- The last 345 mm of a drone's wing, permanently joined to the outer wing.
- Datum: spar axis at the joint face.
- Joint section: aerofoil 158 mm long and 18.5 mm thick, from 47 mm ahead to 111 mm aft. A locating hole of 4.3 mm, 6 mm deep and parallel to the spar, lies 42.5 mm aft and 3 mm down.
- Carbon spar, a tube 10 mm outside and 8 mm inside: ends 130 mm out, 18.5 mm aft and 2 mm down. It is glued in the outer wing only.
- Aileron: its hinge line crosses the joint 64 mm aft and 6 mm down, and ends 210 mm out, 92.5 mm aft and 7 mm down. Its nose radius falls from 4.2 to 3.0 mm, and it turns 20° each way.
- The aileron's 1.5 mm hinge rod goes in from the tip and is fixed here. It needs support 30 mm out.
- Lift at 4 g: 19 N, 142 mm out.
- Rain; -10 to 40 °C. 40 a year.

Bending at the joint is 19 N x 142 mm = 2.7 N m. The 10 mm spar takes it at about 47 MPa, so the shell can be thin: 0.8 mm, rising to 1.1 mm where the tip rakes back. The last 27 mm are solid, because the section there is too thin to hollow.

Sintered PA12 makes the tapering hollow shell with its ribs in one piece. At 350 mm with its peg, it also fits a 380 mm chamber.

- **Spar:** it slides through the ribs and ends just past a collar 8 mm long, in the open hollow of the tip. Carbon and nylon can then move apart with temperature.
- **Joint:** a 1.2 mm end rib gives the glue its face. A 4 mm peg sets the twist, while the spar sets the place.
- **Aileron:** a cove follows its nose with a 0.6 mm gap. A knuckle 3 mm wide reaches to the rod near the aileron's middle and stops it bowing. The rod's hole runs on outboard, so the rod can be pushed in and bonded from there.
- **Drain:** the 2.5 mm drain lies 58 mm out and 65 mm aft, 0.2 mm clear of the cove's 0.8 mm wall. Only 1 mm further aft it would pare that wall to about 0.02 mm, which is too thin to sinter and leaves a slit into the cove.

The model, in CadQuery:

```python
"""Wing tip starboard.

Drawn as a port tip in the aircraft's axes, x outboard, y aft and z up, and mirrored at the end.
The brief's datum then lies at x = -830, y = 147.5, z = 227.9.
"""

import math
import cadquery as cq

GLUE = 0.3  # play across a bonded or sliding seat in a sintered piece
FAR = 600  # a cut that goes right through
SKIN = 0.8
TRAILING_EDGE = 0.9
RIB = 0.9
END_RIB = 1.2
RIB_FLANGE = 3.2
BAND_X = 561
TIP_SEAM_X = 830  # the outer panel is longer than the printer
HALF_SPAN = 1175
OUTER_ROWS = [
    (BAND_X, 27, 235, 215, 214, 24, 3.5),
    (690, 62, 232, 236, 214, 21, 3.3),
    (800, 92, 229, 254, 214, 19, 3.2),
    (915, 124, 226, 271, 215, 17, 3),
    (985, 146, 224, 273, 216, 15, 3),
    (1050, 170, 223, 269, 217, 12, 3),
    (1095, 189, 222, 272, 218, 10, 2.5),
    (1120, 202, 222, 277, 218, 9, 2),
    (1141, 217, 221, 283, 219, 7, 2),
    (1160, 242, 221, 290, 219, 5, 1),
    (1169, 263, 220, 293, 220, 3, 0),
    (HALF_SPAN, 286, 220, 295, 220, 1.5, 0),
]
TIP_STATIONS = [830, 865, 900, 935, 965, 995, 1025, 1050, 1072, 1092, 1110, 1125, 1138, 1148, 1156, 1163, 1168, 1172, HALF_SPAN]
TIP_HOLLOW_TO, TIP_RAKE_X, RAKE_SKIN = 1148, 1125, 1.1  # the skin is thicker where the tip rakes back
TIP_RIBS = (895, 955)
TIP_DRAINS = [(888, 212.5)]  # x, y; just ahead of the cove's wall, which stays whole
SLEEVE_WALL = 1.2
COLLAR = 8
END_FLOAT = 2.5
OUTER_SPAR_D = 10
OUTER_SPAR_ROOT, OUTER_SPAR_TIP = cq.Vector(481, 98, 233), cq.Vector(960, 166, 226)
TIP_PEG_AT, PEG_D, PEG_LENGTH = cq.Vector(TIP_SEAM_X, 190, 225), 4, 5
AILERON_FROM, AILERON_TO, AILERON_NOSE = cq.Vector(680, 191, 222.5), cq.Vector(1040, 240, 220.5), (5.1, 3.0)
FLAP_GAP = 0.6
HINGE_HOLE = 1.8
HINGE_BOSS = 7
KNUCKLE_D = 3.8
KNUCKLE_WIDTH = 3
AILERON_ROD_ENDS = (-8, 484)
DRAIN_D = 2.5


def slab(x0, x1, y0, y1, z0, z1):
    return cq.Workplane("XY").box(x1 - x0, y1 - y0, z1 - z0, centered=False).translate((x0, y0, z0))


def rod(start, end, d):
    way = end - start
    return cq.Solid.makeCylinder(d / 2, way.Length, start, way)


def steps(first, last, count):
    return [first + (last - first) * k / (count - 1) for k in range(count)]


def wing_row(at):
    """The row at any station, on curves that pass through the given rows and never overshoot them."""
    rows = OUTER_ROWS
    rates = [[(v - u) / (b[0] - a[0]) for u, v in zip(a, b)] for a, b in zip(rows, rows[1:])]
    slopes = [rates[0], *([2 * p * q / (p + q) if p * q > 0 else 0 for p, q in zip(a, b)] for a, b in zip(rates, rates[1:])), rates[-1]]
    k = max(i for i, row in enumerate(rows[:-1]) if row[0] <= at)
    span = rows[k + 1][0] - rows[k][0]
    t = (at - rows[k][0]) / span
    return tuple((1 + 2 * t) * (1 - t) ** 2 * a + t * t * (3 - 2 * t) * b + span * t * (1 - t) * ((1 - t) * p - t * q)
                 for a, b, p, q in zip(rows[k], rows[k + 1], slopes[k], slopes[k + 1]))


def curve(points, ways=None):
    return cq.Edge.makeSpline(points, tangents=ways, parameters=list(range(len(points))), scale=False)


def foil_point(row, s, side, wall=0):
    """On a NACA four-digit aerofoil at the fraction s of its chord: side 1 is the top, -1 the underside; wall goes inward."""
    x, y0, z0, y1, z1, thick, camber = row

    def height(s):
        half = 5 * (0.2969 * math.sqrt(s) - 0.126 * s - 0.3516 * s**2 + 0.2843 * s**3 - 0.1036 * s**4)
        rise = camber / 100 * (y1 - y0) * (1 - ((s - 0.4) / (0.4 if s < 0.4 else 0.6)) ** 2)
        return z0 + s * (z1 - z0) + rise + side * (thick * half + TRAILING_EDGE / 2 * s)

    slope = (height(s + 1e-4) - height(s)) / (1e-4 * (y1 - y0))
    return cq.Vector(x, y0 + s * (y1 - y0), height(s) - side * wall * math.hypot(1, slope))


def foil(row, wall=0):
    """The outline of an aerofoil, or with a wall that of the room inside it."""
    if not wall:
        top, under = ([foil_point(row, r * r, side) for r in steps(0, 1, 9)] for side in (1, -1))
        nose = cq.Vector(0, 0, 5 * 0.2969 * row[5] / 8)
        ends = [(line[-1] - foil_point(row, (1 - 0.001 / 8) ** 2, side)) * 1000 for line, side in ((top, 1), (under, -1))]
        return cq.Wire.assembleEdges([
            curve(top, [nose, ends[0]]),
            cq.Edge.makeLine(top[-1], under[-1]),
            curve(under[::-1], [ends[1] * -1, nose]),
        ])

    def end_of_room(shut, clear):
        for _ in range(24):
            s = (shut + clear) / 2
            shut, clear = (shut, s) if foil_point(row, s, 1, wall).z - foil_point(row, s, -1, wall).z > 0.8 else (s, clear)
        return clear

    first, last = end_of_room(2 * wall / (row[3] - row[1]), 0.3), end_of_room(1, 0.3)
    top, under = ([foil_point(row, r * r, side, wall) for r in steps(math.sqrt(first), math.sqrt(last), 10)] for side in (1, -1))
    return cq.Wire.assembleEdges([
        curve(top),
        cq.Edge.makeLine(top[-1], under[-1]),
        curve(under[::-1]),
        cq.Edge.makeLine(under[0], top[0]),
    ])


def along(start, end, x):
    """The point of the line from start to end at the station x."""
    return start + (end - start) * ((x - start.x) / (end.x - start.x))


def gutter_y(x):
    """Where the wing's ribs end: short of the aileron's cove."""
    return along(AILERON_FROM, AILERON_TO, x).y - AILERON_NOSE[0] - FLAP_GAP - SKIN - DRAIN_D


def rib(x, thick, posts, flange=RIB_FLANGE):
    """A ring rib, with posts (y, width) where tubes and plugs pass."""
    row = wing_row(x)
    return (
        slab(x - thick / 2, x + thick / 2, row[1] - 5, gutter_y(x), row[2] - 40, row[2] + 40)
        .cut(rib_holes(x, thick, posts, flange))
    )


def rib_holes(x, thick, posts, flange=RIB_FLANGE):
    outline = cq.Face.makeFromWires(foil(wing_row(x), flange))
    outboard, inboard = (cq.Solid.extrudeLinear(outline, cq.Vector(way, 0, 0)) for way in (thick, -thick))
    holes = cq.Workplane(obj=outboard).union(inboard)
    for y, width in posts:
        holes = holes.cut(slab(x - 5, x + 5, y - width / 2, y + width / 2, -FAR, FAR))
    return holes


def skin_drain(x, y):
    """A hole through the underside of the wing."""
    row = wing_row(x)
    middle = foil_point(row, (y - row[1]) / (row[3] - row[1]), 0)
    return rod(middle, middle - cq.Vector(0, 0, 15), DRAIN_D)


def hinge_plane(start, end):
    """x runs along a hinge line and y aft."""
    way = (end - start).normalized()
    return cq.Plane(origin=start, xDir=way, normal=way.cross(cq.Vector(0, 1, 0)))


def cove(start, end, nose, wall=0):
    """Room for a control surface's round nose and all that lies behind it."""
    plane, length, sections = hinge_plane(start, end), (end - start).Length, []
    grow = FLAP_GAP + wall
    for station, radius in ((-grow, nose[0]), (length + grow, nose[1])):
        round_ = radius + grow
        ahead = -0.65 * round_ - wall / 2
        high = math.sqrt(round_**2 - ahead**2)
        corners = [
            plane.toWorldCoords((station, aft, up))
            for aft, up in ((ahead, high), (ahead, 25), (90, 25), (90, -25), (ahead, -25), (ahead, -high))
        ]
        front = plane.toWorldCoords((station, -round_, 0))
        sections.append(cq.Wire.assembleEdges([
            *(cq.Edge.makeLine(a, b) for a, b in zip(corners, corners[1:])),
            cq.Edge.makeThreePointArc(corners[-1], front, corners[0]),
        ]))
    return cq.Solid.makeLoft(sections, True)


def hinge_rod(start, end, ends, d):
    way = (end - start).normalized()
    return rod(start + way * ends[0], start + way * ends[1], d)


def outer_spar_at(x):
    return along(OUTER_SPAR_ROOT, OUTER_SPAR_TIP, x)


def tube_seat(axis, d, first, last):
    """A sleeve or collar round a tube, between two stations."""
    return rod(axis(first), axis(last), d + GLUE + 2 * SLEEVE_WALL)


def outer_posts(x):
    """Where a rib stays solid, as (y, width): round the spar, and at the joint round the peg too."""
    posts = [(outer_spar_at(x).y, OUTER_SPAR_D + 6)]
    return posts + [(TIP_PEG_AT.y, PEG_D + 6)] * (x == TIP_SEAM_X)


def hinge_boss(start, end):
    """A solid end for the hinge rod, on both sides of the outboard end of a control surface."""
    return cq.Workplane(hinge_plane(start, end)).center((end - start).Length, 0).box(2 * HINGE_BOSS, 5, 30)


def knuckle(start, end, nose):
    """Reaches from the cove to the middle of the hinge rod."""
    r, reach = KNUCKLE_D / 2, sum(nose) / 2 + FLAP_GAP + SKIN / 4
    part = (
        cq.Workplane("YZ", origin=((end - start).Length / 2 - KNUCKLE_WIDTH / 2, 0, 0))
        .moveTo(0, -r)
        .threePointArc((r, 0), (0, r))
        .lineTo(-reach, r)
        .lineTo(-reach, -r)
        .close()
        .extrude(KNUCKLE_WIDTH)
    )
    return cq.Workplane(obj=part.val().moved(hinge_plane(start, end).location))


def outer_spar_hole():
    way = (OUTER_SPAR_TIP - OUTER_SPAR_ROOT).normalized()
    return rod(OUTER_SPAR_ROOT, OUTER_SPAR_TIP + way * END_FLOAT, OUTER_SPAR_D + GLUE)


def tip_peg(d, length):
    way = (OUTER_SPAR_TIP - OUTER_SPAR_ROOT).normalized()
    return rod(TIP_PEG_AT + way, TIP_PEG_AT - way * length, d)


AILERON = (AILERON_FROM, AILERON_TO, AILERON_NOSE)


def make_wing_tip_port():
    room = cq.Workplane(obj=cq.Solid.makeLoft([
        foil(wing_row(x), RAKE_SKIN if x > TIP_RAKE_X else SKIN)
        for x in (TIP_SEAM_X + END_RIB, *TIP_STATIONS[1:]) if x <= TIP_HOLLOW_TO
    ]))
    room = room.cut(cove(*AILERON, SKIN)).cut(hinge_boss(*AILERON[:2]))
    for x in TIP_RIBS:
        room = room.cut(rib(x, RIB, outer_posts(x), 2.6))
    room = room.cut(tube_seat(outer_spar_at, OUTER_SPAR_D, TIP_RIBS[-1] - COLLAR / 2, TIP_RIBS[-1] + COLLAR / 2))

    part = (
        cq.Workplane(obj=cq.Solid.makeLoft([foil(wing_row(x)) for x in TIP_STATIONS]))
        .cut(cove(*AILERON))
        .cut(room)
        .cut(rib_holes(TIP_SEAM_X, 2 * END_RIB, [*outer_posts(TIP_SEAM_X), (TIP_PEG_AT.y + 40, 80)]))
        .union(tip_peg(PEG_D, PEG_LENGTH))
        .union(knuckle(*AILERON))
        .cut(outer_spar_hole())
        .cut(hinge_rod(*AILERON[:2], (0, AILERON_ROD_ENDS[1] + 20), HINGE_HOLE))
    )
    for x, y in TIP_DRAINS:
        part = part.cut(skin_drain(x, y))
    return part


result = make_wing_tip_port().mirror("YZ")
```
